A warning beacon stands on a mast above a cleaning robot. This part joins the two.

- Mast: upright steel tube, 16 outside, 10 inside; the lamp's wires come up through it.
- Beacon: flat base 90 across, 0.31 kg, with three M5 threads on a 64 circle, screwed from below; its top is 132 above its base.
- The base sits level with the mast's end.
- A passer-by may push the beacon's top with 50 N.
- The beacon must stand upright to the eye, and the joint is in full view.
- Indoors, wiped with wet cloths.
- Yearly number: 300.

The push gives 50 × 0.132 = 6.6 N m at the base, or about 140 N on the hardest-pulled screw. A 6 mm steel disc takes that easily: from the sleeve to the screw is 14, which bends it to about 9 MPa.

The part is turned in S235 so that it can be welded to the mast, then both are powder coated together. The disc is 92 across, just covering the beacon's base.

Under it a sleeve 36 across runs down 30, so the mast is held over 36 in a 16.1 bore. The 0.1 play allows a tilt of only 0.16 degrees before welding. The three 5.5 holes lie 14 outside the sleeve, which leaves room for the screw heads and a key. The lower outer edges have 1 mm chamfers.

The model, in OpenSCAD:

```openscad
// Beacon dish.

$fn = 180;

eps = 0.01;

bore_d = 16.1;
stem_d = 36;
stem_length = 30;
dish_d = 92;
dish_thickness = 6;
chamfer = 1;

hole_d = 5.5;
hole_count = 3;
hole_circle_r = 32;

module ring_of(count, r, start = 0) {
    for (k = [0 : count - 1])
        rotate([0, 0, start + 360 * k / count])
            translate([r, 0, 0])
                children();
}

// Revolves a profile of (radius, z) about z.
module turned(profile) {
    rotate_extrude()
        polygon(profile);
}

difference() {
    turned([
        [bore_d / 2, -stem_length],
        [stem_d / 2 - chamfer, -stem_length],
        [stem_d / 2, -stem_length + chamfer],
        [stem_d / 2, 0],
        [dish_d / 2 - chamfer, 0],
        [dish_d / 2, chamfer],
        [dish_d / 2, dish_thickness],
        [bore_d / 2, dish_thickness]
    ]);

    ring_of(hole_count, hole_circle_r)
        translate([0, 0, -eps])
            cylinder(d = hole_d, h = dish_thickness + 2 * eps);
}
```
